This is the visible top of a wafer loading station, and the base of a slide hidden beneath it. Datum: middle of the rear edge, top face; distances run forward and to either side.

- Two 12 mm rails, 240 long, hang underneath, centred 145 forward and 70 to each side, on M3 screws at 25 pitch. One rail needs a positive line to lie against.
- Two uprights, 60 long and 8 thick, rise through the table 40 to each side. Their centres travel from 124 to 224 forward.
- A cylinder's rod and its fittings, up to 19 mm across, swing through the middle. Over all motions they pass between 115 and 260 forward.
- With the slide home, the stage above covers 72 to 262 forward, 54 to each side. No opening there may show.
- Supports: M4 screws from below, 172 to each side, 48, 60, 400 and 412 forward.
- A spanner reaches the slide cylinder's rod nut from above, 137 forward and 114 to the right, through an opening with a screwed cover.
- Also held from below: a skirt (M3, 190 to each side at 190, 295 and 400 forward, and 18 to each side at 450), the slide cylinder's bracket (M4, 93.5 and 130.5 to the right, 256 forward) and six cable tie mounts (M3).
- Held from above: two stop brackets under the table (M4, 28 to each side, 18 and 273 forward), a sensor (M3, 5 to each side, 17 forward) and its hood (M3, 45 to each side, 18 forward). The sensor's lead goes down through a rubber bush in a 6.5 mm hole.
- Near the front, three 8 mm panel lamps with 18 mm of thread, and a 16 mm hole plug for panels 0.8 to 3.2 thick. All sit below the top.
- A 250 N lean on the front edge.
- Wiped with alcohol.

The rails need a flat, stiff seat, so this is a 10 mm aluminium plate, milled and anodised. Folded sheet would need a separate machined rail bed.

The lean bends the table most where it lands in a front pocket. Taken as a cantilever, the pocket's 3 mm floor sees 250 × 30 / (70 × 3² / 6) = 71 MPa, and 6061-T6 yields at about 240. Beside the pocket, 70 mm of a 100 mm front strip keeps its full thickness. A lean there, 134 from one support and 210 from the other, gives 250 × 134 × 210 / 344 / (70 × 10² / 6) = 17.5 MPa.

The rails' tapped holes stop 3.5 mm below the top, so the face above them stays closed and easy to wipe. Holes for two 3 mm dowels, 200 mm apart, give the left rail its line. They are cut in the same set-up as the rail holes.

The uprights run in slots 10 mm wide and 172 mm long, with 1 mm at each side and 6 mm at each end. These slots, and a 26 mm one between them for the rod, lie wholly under the stage when it is home.

Pockets 7 mm deep at the front leave 3 mm for the plug to snap behind and the lamps to clamp on, and sink them below the top.

The part in FreeCAD (millimetres):

```python
"""Table."""

import FreeCAD as App
import Part
from FreeCAD import Vector

UP = Vector(0, 0, 1)
DOWN = Vector(0, 0, -1)
LEFT = Vector(0, 1, 0)
RIGHT = Vector(0, -1, 0)
BACK = Vector(1, 0, 0)
PITCH = {3: 0.5, 4: 0.7, 5: 0.8, 6: 1, 8: 1.25, 10: 1.5}  # metric coarse threads
CLEAR = {3: 3.4, 4: 4.5, 5: 5.5, 6: 6.6, 8: 9}  # clearance holes to ISO 273
TIGHT = 0.02
SKIRT_HOLES = [(-190, 190), (-295, 190), (-400, 190), (-450, 18)]
TABLE_L = 462
TABLE_HALF = 202
TABLE_T = 10
TABLE_R = 40
POCKET_X, POCKET_Y, POCKET_DEEP, POCKET_R = -432, (38, 108), 7, 4  # hole plug and lamps sit below the table's top
PLUG_AT, PLUG_HOLE, LAMPS_AT, LAMP_HOLE = (-446, 85), 16, [(-446, y) for y in (-50, -68, -86)], 8.2
ACCESS_AT = (-137, -114)
ACCESS_PITCH = 60
ACCESS_OPENING = (42, 22)
SHIMS_AT = [(-54, 172), (-406, 172)]
SHIM_PITCH = 12
STROKE = 100
RAIL_X = -145
RAIL_Y = 70
RAIL_W = 12
RAIL_PITCH = 25
RAIL_SCREWS = 10
RAIL_PIN_D = 3
RAIL_PIN_DEEP = 6
RAIL_PIN_PITCH = 200
TONGUE_X = -124
TONGUE_Y = 40
TONGUE_L = 60
TONGUE_T = 8
ROD_SLOT_X, ROD_SLOT_W, TONGUE_SLOT = (-262, -104), 26, (TONGUE_L + STROKE + 12, TONGUE_T + 2)
STOP_X = (-273, -18)
STOP_Y = 28
NOSE_X = -260
NOSE_T = 8
NOSE_PITCH = 37
SLIDE_Y = -112
HOOD_X = (-250.5, -18)
HOOD_POST_Y = 45
SENSOR_SIZE = (20, 31, 10.8)
MOUNT_X = -21
MOUNT_T = 8
MOUNT_Y = 5
TABLE_TIES = {"lamps": (-412, -28, LEFT, 5.5), "left hand": (-400, 70, RIGHT, 4.5), "right hand": (-392, -100, LEFT, 3), "front": (-380, 12, BACK, 7), "slide": (-350, -55, LEFT, 8), "table": (-345, 55, LEFT, 11)}
MOUTH_LEAD_Y = 38
LEAD_BUSH_D = 6.5


def both(pairs, k=1):
    """The pairs, and their mirror images in coordinate k."""
    return [(u * s, v) if k == 0 else (u, v * s) for s in (1, -1) for u, v in pairs]


def grid(middles, du, dv):
    return [(u + a, v + b) for u, v in middles for a in sorted({-du / 2, du / 2}) for b in sorted({-dv / 2, dv / 2})]


def on_z(z, pairs):
    return [Vector(x, y, z) for x, y in pairs]


def block(us, vs, depth, r):
    """A block from z = 0 down, with its upright edges rounded."""
    box = Part.makeBox(us[1] - us[0], vs[1] - vs[0], depth, Vector(us[0], vs[0], -depth))
    upright = [e for e in box.Edges if abs(e.CenterOfMass.z + depth / 2) < 1e-6]
    return box.makeFillet(r, upright)


def holes(shape, points, way, d, depth):
    return shape.cut([Part.makeCylinder(d / 2, depth, p, way) for p in points])


def blind_threads(shape, points, way, m, engaged):
    """Tapped 1.5 pitches past the screw's tip, and drilled 1.5 further."""
    shape = holes(shape, points, way, m, engaged + 1.5 * PITCH[m])
    return holes(shape, points, way, m - PITCH[m], engaged + 3 * PITCH[m])


def span(middle, length):
    return middle - length / 2, middle + length / 2


def tie_holes(*ties):
    return [tie[:2] for tie in ties]


TABLE_HOLES = grid(SHIMS_AT, SHIM_PITCH, 0)
RAIL_HOLES = [((k - (RAIL_SCREWS - 1) / 2) * RAIL_PITCH, 0) for k in range(RAIL_SCREWS)]
TABLE_RAIL_HOLES = both([(RAIL_X + x, RAIL_Y) for x, _ in RAIL_HOLES])
STOP_HOLES = both([(x, STOP_Y) for x in STOP_X])
NOSE_HOLES = grid([(NOSE_X + NOSE_T / 2, SLIDE_Y)], 0, NOSE_PITCH)
MOUNT_HOLES = both([(MOUNT_X + MOUNT_T / 2, MOUNT_Y)])
RAIL_PINS = grid([(RAIL_X, RAIL_Y + (RAIL_W + RAIL_PIN_D) / 2)], RAIL_PIN_PITCH, 0)
MOUTH_LEAD = (MOUNT_X - SENSOR_SIZE[2] / 2, MOUTH_LEAD_Y)

under = -TABLE_T
table = Part.makeBox(TABLE_L, 2 * TABLE_HALF, TABLE_T, Vector(-TABLE_L, -TABLE_HALF, under))
corners = [e for e in table.Edges if abs(e.CenterOfMass.z - under / 2) < 1e-6 and e.CenterOfMass.x < -TABLE_L / 2]
table = table.makeFillet(TABLE_R, corners)

openings = []
for s in (1, -1):
    openings.append(block((-TABLE_L - 2 * POCKET_R, POCKET_X), sorted(s * y for y in POCKET_Y), POCKET_DEEP, POCKET_R))
    openings.append(block(span(TONGUE_X - STROKE / 2, TONGUE_SLOT[0]), span(s * TONGUE_Y, TONGUE_SLOT[1]), TABLE_T, 4))
openings.append(block(ROD_SLOT_X, span(0, ROD_SLOT_W), TABLE_T, 5))
openings.append(block(span(ACCESS_AT[0], ACCESS_OPENING[0]), span(ACCESS_AT[1], ACCESS_OPENING[1]), TABLE_T, 5))
table = table.cut(openings)

table = holes(table, on_z(0, [PLUG_AT]), DOWN, PLUG_HOLE, TABLE_T)
table = holes(table, on_z(0, LAMPS_AT), DOWN, LAMP_HOLE, TABLE_T)
table = holes(table, on_z(0, STOP_HOLES), DOWN, CLEAR[4], TABLE_T)
table = holes(table, on_z(0, grid([ACCESS_AT], ACCESS_PITCH, 0) + MOUNT_HOLES + both([(HOOD_X[1], HOOD_POST_Y)])), DOWN, 3, TABLE_T)
table = holes(table, on_z(0, [MOUTH_LEAD]), DOWN, LEAD_BUSH_D, TABLE_T)
table = holes(table, on_z(under, RAIL_PINS), UP, RAIL_PIN_D - TIGHT, RAIL_PIN_DEEP + 1)
table = blind_threads(table, on_z(under, TABLE_RAIL_HOLES + both(SKIRT_HOLES) + tie_holes(*TABLE_TIES.values())), UP, 3, 5)
table = blind_threads(table, on_z(under, both(TABLE_HOLES) + NOSE_HOLES), UP, 4, 6.2)

result = table
Part.show(result)
```
